The spindle drives the jaw of a hand-operated vise. Take the floor of the jaw's bore as zero.

The bore is 11 mm wide and 10 mm deep, with a hard, flat floor. A fixed 4 mm dog reaches in from the side, from 2.75 to 6.75 mm off the floor, and ends 3.3 mm from the axis; it must pull the jaw back but never take thrust. The nut is cut in an iron boss 23 mm long: right-hand 30 degree trapezoid, lead 4 mm, bore 11.6, groove diameter 14.5. It lies at 93 to 116 mm with the jaw closed and at 10 to 33 mm with it open. The spindle is wound in through the nut.

A 7 mm handle bar slides across the outer end, clear of the boss by a finger's width. It brings 6 N m and a 120 N side pull. Thrust is 3.1 kN. End within 190 mm. Greased, some chips; 4,000 a year.

I turn it from 14 mm bright C45 bar, so the thread's crest is the stock diameter, then cross drill and zinc plate it. The thread runs to 119 mm, past the nut's outer end with the jaw closed. Fully open, it starts 2 to 3 mm inside the nut.

The 10.7 mm tip passes the nut's 11.6 mm bore. It is crowned and pushes with a 5 mm pad, because a small pad wastes little torque in friction; 3.1 kN presses it with 160 MPa. The neck is 6 mm thick and runs from 2.5 to 7.5 mm. That gives the dog 0.25 mm of play when pulling and 0.75 mm behind it for wear.

The 13 mm head has a 7.2 mm cross hole at 143.5 mm, 27.5 mm past the closed boss. Fully open, the side pull acts 110 mm beyond the boss and bends the 11.1 mm thread root at about 100 MPa, which C45 carries easily. Total length is 157 mm.

The model, in CadQuery:

```python
"""Spindle."""

from math import radians, tan
import cadquery as cq

THREAD_D, LEAD, FLANK = 14, 4, 15
ROOT_D = 11.1
ROOT_W = 1.6
SPINDLE_L, HEAD_L, HEAD_D, HEAD_CHAMFER = 157, 38, 13, 0.8
CROSS_HOLE_D, CROSS_HOLE_BACK = 7.2, 13.5
TIP_D, TIP_L, PAD_D, CROWN = 10.7, 11, 5, 0.5  # the tip is crowned, and pushes with a pad in its middle
LAND = 2.5
NECK_W = 5
NECK_D = 6
THREAD_END = SPINDLE_L - HEAD_L
CROSS_HOLE_AT = SPINDLE_L - CROSS_HOLE_BACK


def thread_turn(floor_d, mouth_d):
    """One turn of the trapezoid groove about z, from z = 0."""
    mouth_w = ROOT_W + abs(mouth_d - floor_d) * tan(radians(FLANK))
    helix = cq.Wire.makeHelix(LEAD, LEAD, floor_d / 2)
    return (
        cq.Workplane("XZ")
        .polyline([(floor_d / 2, -ROOT_W / 2), (mouth_d / 2, -mouth_w / 2), (mouth_d / 2, mouth_w / 2), (floor_d / 2, ROOT_W / 2)])
        .close()
        .sweep(helix, isFrenet=True)
    )


tip, neck, crest, head = TIP_D / 2, NECK_D / 2, THREAD_D / 2, HEAD_D / 2
groove = thread_turn(ROOT_D, THREAD_D + 0.5)
spindle = (
    cq.Workplane("XZ")
    .polyline([(0, 0), (PAD_D / 2, 0), (tip, CROWN), (tip, LAND), (neck, LAND), (neck, LAND + NECK_W), (tip, LAND + NECK_W),
               (tip, TIP_L), (crest, TIP_L + crest - tip), (crest, THREAD_END), (head, THREAD_END + crest - head),
               (head, SPINDLE_L - HEAD_CHAMFER), (head - HEAD_CHAMFER, SPINDLE_L), (0, SPINDLE_L)])
    .close()
    .revolve(360, (0, 0, 0), (0, 1, 0))
)
for z in range(THREAD_END - LEAD, TIP_L - 2 * LEAD, -LEAD):
    spindle = spindle.cut(groove.translate((0, 0, z)))

cross_hole = (
    cq.Workplane("YZ", origin=(0, 0, CROSS_HOLE_AT))
    .circle(CROSS_HOLE_D / 2)
    .extrude(THREAD_D / 2, both=True)
)

result = spindle.cut(cross_hole)
```
